- Job: holds two neighbouring valve casings of a trumpet parallel and at their pitch, during brazing and afterwards.
- Datum: the point midway between the casing axes.
- Casings: 20.5 mm outside diameter, axes 24 mm apart, so 3.5 mm between their nearest faces.
- Each casing has a flat-bottomed blind hole facing the datum, 3 mm in diameter and 0.8 mm deep from the casing's crest.
- The casing wall is 1.75 mm, and its bore is honed after brazing, so nothing may push through.
- Load: the grip of the player's hand. The part is in plain view between the casings.
- Environment: sweat and polish.
- Quantity: four in each trumpet, 600 a year.

The part has to set a 3.5 mm gap and locate itself in two shallow holes. I turn it in one piece from free-cutting brass C360 bar, which suits 600 small parts a year and brazes to the casings.

The body is 3.5 mm long, and its flat ends bear on the casings' crests. A 2.95 mm peg stands 0.75 mm out of each end. That leaves 0.05 mm at the bottom of the hole, so the end faces set the pitch and the pegs only locate. The play of 0.05 mm on diameter lets braze run in.

The ends are 4.5 mm across, which leaves a shoulder of about 0.8 mm round each peg. On a round casing the gap beside that shoulder opens to only 0.25 mm, which the braze fills. The middle swells in one arc to 6.5 mm, so there are no corners in the visible part to catch polish.

CAD program (CadQuery, mm):

```python
"""Spacer."""

import cadquery as cq

GAP = 0.05
VALVE_PITCH = 24
CASING_D = 20.5
SPACER_D = 6.5
SPACER_NECK = 4.5
PEG_D, PEG_H = 3, 0.8

half = (VALVE_PITCH - CASING_D) / 2
spacer = (
    cq.Workplane("XZ")
    .moveTo(0, -half)
    .lineTo(SPACER_NECK / 2, -half)
    .threePointArc((SPACER_D / 2, 0), (SPACER_NECK / 2, half))
    .lineTo(0, half)
    .close()
    .revolve(360, (0, 0, 0), (0, 1, 0))
)
pegs = cq.Workplane("XY").cylinder(2 * (half + PEG_H - GAP), (PEG_D - GAP) / 2)

result = spacer.union(pegs)
```
